This hub is one end of a hand-posed lamp's elbow: bearing, friction face and stop in one. Distances run from its inner face, angles from a datum line square to the axis.

- A plastic finger, 44 mm inside, wraps it from 2 to 20 mm. Two 4 mm shoulder screws with M3 threads come through at 11 mm, 22.5° to each side of the datum line.
- A 29.9 mm journal enters 8 mm deep and turns in it.
- A friction washer, 39 mm across, presses on the inner face. A 2 mm pin stands 2 mm out of it at 17.25 mm radius. It must stop 45° to each side of the line opposite the datum.
- An M4 rod on the axis pulls inward with 101 N, through a 9 mm washer seated at 20.5 mm.

The hub takes 0.53 N m. Its outer end shows, and should look like an open gear ring to match the drum beside it, which has 16 ribs with 4.4 mm gaps. Indoors; 100 a year.

Bearing, friction and stop all want a hard, round metal part, so I turn it from 6061 bar and hard anodise it. It is 43.9 mm across and 22 mm long, so it stands 2 mm proud of the finger.

A 30 mm bore takes the journal with 0.1 mm of play. The journal ends 8 mm in, so the M3 threads at 11 mm can run through the wall. Each has a spot face on a solid land. Fourteen notches of 4.4 mm between the ribs carry on the drum's pattern, and short ones repeat it at the outer end of the lands.

The outer end is milled open to leave a crossbar for the rod, 8 mm wide and 5.5 mm thick. Taken as a 33 mm beam, it sees 101 x 33 / 4 = 830 N mm, or about 45 MPa beside the rod's hole, which is low for this alloy.

An arc groove, 2.4 mm wide and 2.5 mm deep, stops the pin at 45° each way.

CAD program (build123d, mm):

```python
"""Elbow hub."""

from dataclasses import dataclass
from math import degrees
from build123d import *

ON_FLOOR = (Align.CENTER, Align.CENTER, Align.MIN)
HANGING = (Align.CENTER, Align.CENTER, Align.MAX)
SHEET = 8
WIDTH = 96  # base and upper arm
RIBS = 16
RIB_PITCH = 360 / RIBS
HUB_LENGTH = 22
HUB_WEB = 7  # from the hub's face to the crossbar's back
WINDOW_DEPTH = 7.5
BAR_WIDTH = 8
FIT = 0.1  # off each shaft's diameter
LEAD_IN = 0.5
MILLED_RADIUS = 1.5  # corners beside the crossbar and in the short notches
WASHER = 1  # thickness of a friction washer
SHORT_NOTCH = 4  # carries the ribs' pattern across a land at the hub's face
STOP_GROOVE_DEPTH = 2.5
STOP_PLAY = 0.4  # groove over pin
TIE_ROD_CLEARANCE = 4.3
KEY_THREAD = 3
SPOT_FACE, SPOT_FACE_DEPTH = 6, 1  # on a solid land between two ribs


@dataclass
class Joint:
    """Two hubs in the fingers of one link, and between them the barrel of the other."""
    seat: float  # inside the curls
    root: float  # diameter under the ribs
    notch: float  # width between two ribs
    mouth: float  # the hub's outer bore
    journal: float  # the hub's inner bore
    journal_length: float  # at elbow and wrist it ends short of the hub's screws
    bore: float  # the barrel's bore
    relief: float  # diameter of the recesses that lighten the barrel
    recesses: tuple  # where each begins and ends; the wall between them takes the screws or the lamp tube
    shoulders: float  # the barrel's length between its journals
    finger: float  # width of a finger
    recess: float  # of the crossbar below the hub's face
    bar_angle: float
    hub_angle: float  # the middle between a hub's two screws, one of which stands near the finger's root
    spread: float  # of those screws, to each side
    barrel_angle: float  # the middle between the barrel's screws, or where the neck stands
    pin: tuple  # the stop pin's diameter and length
    disc: tuple  # DIN 2093: series, thickness, free height, and force at three quarters of its travel
    squeeze: float  # of each disc spring
    travel: tuple  # up and back, down and forward

    @property
    def curl(self):
        """Radius of the strip's middle line round the joint."""
        return (self.seat + SHEET) / 2

    @property
    def screw_seat(self):
        """Radius at which a screw's shoulder bears."""
        return self.seat / 2 - SPOT_FACE_DEPTH

    @property
    def hub_bar(self):
        """The crossbar's angle in the near hub, whose screws lie to both sides of +x."""
        return self.bar_angle - self.hub_angle

    @property
    def hub_z(self):
        return self.shoulders / 2 + WASHER

    @property
    def bar_z(self):
        return self.hub_z + HUB_LENGTH - self.recess

    @property
    def barrel_length(self):
        return self.shoulders + 2 * self.journal_length

    @property
    def finger_z(self):
        return (WIDTH - self.finger) / 2

    @property
    def pin_radius(self):
        return (self.journal + self.root) / 4

    @property
    def pin_angle(self):
        """The pin's place in the groove, whose middle lies opposite the hub's screws."""
        return self.hub_angle + 180 - sum(self.travel) / 2

    @property
    def groove_angle(self):
        """Between the centres of the groove's round ends."""
        return self.travel[1] - self.travel[0] - degrees(STOP_PLAY / self.pin_radius)


ELBOW = Joint(seat=44, root=39, notch=4.4, mouth=33, journal=30, journal_length=9, bore=27, relief=36, recesses=((-19, -1), (7, 19)), shoulders=54,
              finger=18, recess=1.5, bar_angle=256, hub_angle=256 - 1.5 * RIB_PITCH, spread=RIB_PITCH, barrel_angle=104,
              pin=(2, 8), disc=("B", 0.3, 0.55, 118), squeeze=0.15, travel=(-45, 45))


def radial(centre, angle, radius, z=0):
    """A place at that radius from an axis across the lamp, its own z pointing outward."""
    return Location(centre + Vector(0, 0, z), (0, 0, angle)) * Location((radius, 0, 0), (0, 90, 0))


def key_thread(joint):
    """What is cut from a land for a shoulder screw that seats on z = 0: a spot face, and a thread through the wall."""
    with BuildPart() as hole:
        Cylinder(SPOT_FACE / 2, SPOT_FACE_DEPTH, align=ON_FLOOR)
        Cylinder(KEY_THREAD / 2, joint.screw_seat - joint.bore / 3, align=HANGING)
    return hole.part


def notch_angles(spread):
    """Where the notches lie between the ribs. To both sides of +x, where the screws seat, a solid land stands for one."""
    return [spread + k * RIB_PITCH for k in range(1, RIBS) if 2 * spread + k * RIB_PITCH != 360]


def notches(joint, spread):
    with BuildSketch() as pattern:
        with Locations([Rot(Z=angle) * Pos(X=joint.root / 2) for angle in notch_angles(spread)]):
            Rectangle(joint.seat - joint.root, joint.notch, align=(Align.MIN, Align.CENTER))
    return pattern.sketch


def windows(joint):
    """The openings to both sides of a crossbar that lies along x."""
    with BuildSketch() as pair:
        Circle(joint.mouth / 2)
        Rectangle(joint.mouth, BAR_WIDTH, mode=Mode.SUBTRACT)
        fillet([corner for corner in pair.vertices() if abs(abs(corner.Y) - BAR_WIDTH / 2) < 0.01], MILLED_RADIUS)
    return pair.sketch


joint = ELBOW

lands = (-joint.spread, joint.spread)
with BuildPart() as part:
    Cylinder((joint.seat - FIT) / 2, HUB_LENGTH, align=ON_FLOOR)
    Cylinder(joint.journal / 2, HUB_LENGTH - HUB_WEB, align=ON_FLOOR, mode=Mode.SUBTRACT)
    chamfer(part.faces().sort_by(Axis.Z)[0].edges(), LEAD_IN)
    extrude(notches(joint, joint.spread), HUB_LENGTH, mode=Mode.SUBTRACT)
    with BuildSketch(Plane.XY.offset(HUB_LENGTH)):
        with Locations([Rot(Z=angle) * Pos(X=joint.root / 2) for angle in lands]):
            RectangleRounded(joint.seat - joint.root, joint.notch, MILLED_RADIUS, align=(Align.MIN, Align.CENTER))
    extrude(amount=-SHORT_NOTCH, mode=Mode.SUBTRACT)
    with Locations((0, 0, HUB_LENGTH)):
        CounterBoreHole(TIE_ROD_CLEARANCE / 2, joint.mouth / 2, joint.recess, HUB_WEB)
    extrude(windows(joint).moved(Location((0, 0, HUB_LENGTH), (0, 0, joint.hub_bar))), WINDOW_DEPTH, dir=(0, 0, -1), mode=Mode.SUBTRACT)
    with BuildSketch():  # groove for the stop pin
        with BuildLine(mode=Mode.PRIVATE):
            path = CenterArc((0, 0), joint.pin_radius, 180 - joint.groove_angle / 2, joint.groove_angle)
        SlotArc(path, joint.pin[0] + STOP_PLAY)
    extrude(amount=STOP_GROOVE_DEPTH, dir=(0, 0, 1), mode=Mode.SUBTRACT)
    with Locations([radial(Vector(), angle, joint.screw_seat, joint.finger_z - joint.hub_z) for angle in lands]):
        add(key_thread(joint), mode=Mode.SUBTRACT)

result = part.part
```
